The battery tray of a spraying drone rests on two rails, one on each side, fixed to the legs. Datum: the rail's lower outer corner at mid-length; x runs along the rail.
- The rail lies against the inner side of two 14 mm legs at x ±88 mm. The legs lean inward by 4° toward the top.
- Clamps round the legs pull it tight with M3 screws from outside, at x ±73 and ±103 mm, 19.7 mm up the slope. The screws end 4 mm past the legs' inner side.
- The flat tray lies 2 mm above the datum. M3 screws come down through it at x ±98 mm, 17.7 mm inward.
- Below is the tank, 5 mm under the datum, so no nut can be held there.
- Packs weigh 90 N on both rails together at full thrust. They must not slide off outward if a strap loosens. They are lithium-polymer, which can burn if pierced. They reach to x ±85 mm, and their outer sides stand 15 mm inward of the datum, from 5.5 mm above it.
- Wet, with farm chemicals. 120 a year.

One face follows the leaning legs and one lies flat under the tray, so the section is an angle of 86°. A standard 90° angle would touch the legs only along an edge. I bend it from 2 mm sheet, in 5052-H32 because that takes a 2 mm inner radius without cracking.

The upright is 40 mm high. The clamps need only the lower 25 mm; the rest stands beside the packs as a stop. Bare, that stop could pierce a pack that slides against it: the screws at x ±73 mm end 2 mm proud of its inner face, and its top edge leans toward the packs. So I glue a solid rubber strip 4 mm thick to the inner face, over the full length from 10 mm up to the top edge, with 8 mm holes round the nuts. The screws then end 2 mm below the rubber's face, and the packs still stand 6 mm clear of it. The strip is EPDM, which stands water and diluted sprays, and weighs about 30 g. It goes on after the nuts are pressed in, so the program builds the metal alone. The foot is 26 mm wide, which leaves 8.3 mm beyond its screws. At 220 mm long, the rail ends 7 mm past the outermost clamp screws.

Each rail takes 45 N. At 17.7 mm from the corner, spread over a 40 mm strip at each of two screws, that is about 15 MPa.

All six screws go into self-clinching nuts in 4.2 mm holes: under the foot a loose nut couldn't be held, and the upright takes the same kind.

CAD program (CadQuery, mm):

```python
"""Tray rail. An angle along x with its outer corner on the axis; the foot points to +y."""

import math
import cadquery as cq

sin, cos, tan = (lambda degrees, f=f: f(math.radians(degrees)) for f in (math.sin, math.cos, math.tan))
CLINCH_HOLE = 4.2  # seat of a self-clinching M3 nut
SHEET = 2
TUBE_D = 14
SLEEVE_D = 26
SKID_Y = 165
SKID_Z = SLEEVE_D / 2
LEG_X, LEAN = 88, 4
BAND_V = 354
CAP_CLAMP_PITCH = 30
TRAY_Z = 348
BEND_R = 2
BAND_L, BAND_H, BAND_FOOT = 220, 40, 26
TRAY_SCREWS = [(x, y) for x in (-98, 98) for y in (-117, 117)]
CLAMP_SCREWS_X = [x + side * CAP_CLAMP_PITCH / 2 for x in (-LEG_X, LEG_X) for side in (-1, 1)]


def bent_section(corner, ends, thickness):
    """A strip with one bend: corner and ends lie on its outer face, and the metal to the left on the way from the first end."""
    corner, start, end = (cq.Vector(*p) for p in (corner, *ends))
    a, b = (corner - start).normalized(), (end - corner).normalized()
    na, nb = (cq.Vector(-v.y, v.x) * thickness for v in (a, b))
    inner = corner + (na + nb) * (1 / (1 + a.dot(b)))
    return (
        cq.Sketch()
        .polygon([start, corner, end, end + nb, inner, start + na, start])
        .vertices(cq.selectors.NearestToPointSelector(corner.toTuple()))
        .fillet(BEND_R + thickness)
        .reset()
        .vertices(cq.selectors.NearestToPointSelector(inner.toTuple()))
        .fillet(BEND_R)
        .reset()
    )


BAND_Y = SKID_Y - (TRAY_Z - SHEET - SKID_Z) * tan(LEAN) - TUBE_D / 2 / cos(LEAN)  # the tray rail's outer corner
BAND_HOLES_UP = BAND_V - (TRAY_Z - SHEET - SKID_Z) / cos(LEAN) - TUBE_D / 2 * tan(LEAN)
BAND_FOOT_HOLES = [(x, BAND_Y - y) for x, y in TRAY_SCREWS if y > 0]

upright = cq.Plane(origin=(0, 0, 0), xDir=(1, 0, 0), normal=(0, -cos(LEAN), sin(LEAN)))
clamp_holes = (
    cq.Workplane(upright)
    .pushPoints([(x, BAND_HOLES_UP) for x in CLAMP_SCREWS_X])
    .circle(CLINCH_HOLE / 2)
    .extrude(-2 * SHEET)
)
foot_holes = cq.Workplane("XY").pushPoints(BAND_FOOT_HOLES).circle(CLINCH_HOLE / 2).extrude(2 * SHEET)

# The metal alone: a 4 mm rubber strip is glued to the upright's inner face, to keep screw ends and top edge off the packs
result = (
    cq.Workplane("YZ")
    .workplane(offset=-BAND_L / 2)
    .placeSketch(bent_section((0, 0), [(BAND_H * sin(LEAN), BAND_H * cos(LEAN)), (BAND_FOOT, 0)], SHEET))
    .extrude(BAND_L)
    .cut(clamp_holes)
    .cut(foot_holes)
)
```
